Between the legs of a router's bed there are openings 1520 mm long and 270 mm high, with vacuum pipes behind them. A cover is wanted that keeps chips and hands out and that a fitter can take off to reach the pipes. Tapped steel strips are welded to the legs at both ends. Their M5 threads form a rectangle about the opening's centre, 1480 mm long and 186 mm high, and the cover lies flat on the strips. It carries no load beyond a knock from a foot or a broom. On the bed's left side a cable tray runs in front of the openings, 100 mm outside the legs, its underside 50 mm above the openings' lower edge. The bed is welded, so expect the threads to be some tenths of a millimetre out. The bay count and volume come to 480 covers a year.

Nothing loads this cover, so it is a flat sheet with no bends: 1.52 mm DC01, cut on the laser and powder-coated. Folded edges would stiffen it, but they would add four bends to a piece that only has to close a hole.

The sheet is 1518 x 268 mm and leaves 1 mm to the frame all round. The four holes are 6.6 mm for M5 screws. They allow 0.8 mm of shift in any direction, enough for the welded strips. The corners are rounded to 2 mm, as people handle it bare-handed.

Four screws hold it, one near each corner. On the right side of the bed it comes straight off. On the left the tray stops it 100 mm outside the legs, so there the fitter brings it out past the legs, lowers it and draws it out under the tray, bottom edge first.

The model, in FreeCAD:

```python
"""Side panel."""

import FreeCAD as App
import Part
from FreeCAD import Vector

SHEET = 1.52
CLEAR = {3: 3.4, 4: 4.5, 5: 5.5, 6: 6.6, 8: 9, 10: 11, 12: 13.5}
COVER_HOLE = CLEAR[6]  # for the M5 screws of welded covers and panels
BED_TOP = 715
BED_L = 3640
FRAME_TUBE = (100, 200, 6, 10)  # width, height, wall, corner
LEG_TUBE = (150, 200, 6, 10)
LOW_TOP = 245
LEG_Y = (LEG_TUBE[1] / 2, BED_L / 2, BED_L - LEG_TUBE[1] / 2)
FRAME_LOW = BED_TOP - FRAME_TUBE[1]
BAY_L = LEG_Y[1] - LEG_Y[0] - LEG_TUBE[1]
PANEL_H = FRAME_LOW - LOW_TOP - 2
PANEL_GAP = 1
CLEAT_W = 40
CLEAT_PITCH = 186


def row(count, pitch):
    return [(k - (count - 1) / 2) * pitch for k in range(count)]


def grid(along, across, at=(0, 0)):
    return [(at[0] + x, at[1] + y) for x in row(2, along) for y in row(2, across)]


width = BAY_L
length = width - 2 * PANEL_GAP

sheet = Part.makeBox(length, PANEL_H, SHEET, Vector(-length / 2, -PANEL_H / 2, 0))
corners = [e for e in sheet.Edges if e.BoundBox.ZLength > SHEET / 2]
sheet = sheet.makeFillet(2, corners)

holes = [
    Part.makeCylinder(COVER_HOLE / 2, SHEET + 2, Vector(x, y, -1))
    for x, y in grid(width - CLEAT_W, CLEAT_PITCH)
]
sheet = sheet.cut(holes)

result = sheet
Part.show(result)
```
